A closed steel box on a carrier's deck holds dry absorbent. It is filled and emptied through a 40 mm hose, by way of two openings in its top, which is 2 mm sheet. Each has a screw cap, and your part is what the cap screws into.

Measured down from the sheet's upper face, the cap's M48 × 2 thread runs from 2 to 13 mm. The cap clamps a sponge ring on top, 62 mm outside and 45 inside, which must keep rain out. Your part should not stand above the sheet, as the cap's rim turns 2 mm over it. Inside the box, the near side of an upright bar lies 42 mm from the opening's axis; there's ample depth below. Gloved hands do the tightening. The part has to stay tight to the sheet for the carrier's life. Make 200 a year.

Two millimetres of sheet hold one turn of this thread, so the opening needs a thick ring. It hangs inside the box and is 14 mm long, which takes in all 11 mm of the cap's thread. The thread's core, about 45.8 mm, passes the 40 mm hose.

The top 2 mm are a 62 mm spigot that fills a hole in the sheet and ends flush with it. The sponge ring therefore lies on one turned face, from the thread out to 62 mm, and not across a seam.

Below the sheet the ring grows to 70 mm. That shoulder sets its depth, backs the sheet by 4 mm all round for a tight weld, and leaves 7 mm to the bar.

It is turned and threaded from thick-walled mild steel tube, which welds to the sheet and wastes less than solid bar.

The part in CadQuery (millimetres):

```python
"""Box neck."""

import cadquery as cq

SHEET_T = 2
CAP_THREAD = 48
NECK_D = 70
NECK_SPIGOT = 62
NECK_L = 14

spigot = cq.Workplane("XY").circle(NECK_SPIGOT / 2).extrude(-SHEET_T)
neck = (
    cq.Workplane("XY", origin=(0, 0, -NECK_L))
    .circle(NECK_D / 2)
    .extrude(NECK_L - SHEET_T)
)
bore = (
    cq.Workplane("XY", origin=(0, 0, -NECK_L))
    .circle(CAP_THREAD / 2)
    .extrude(NECK_L)
)

result = spigot.union(neck).cut(bore)
```
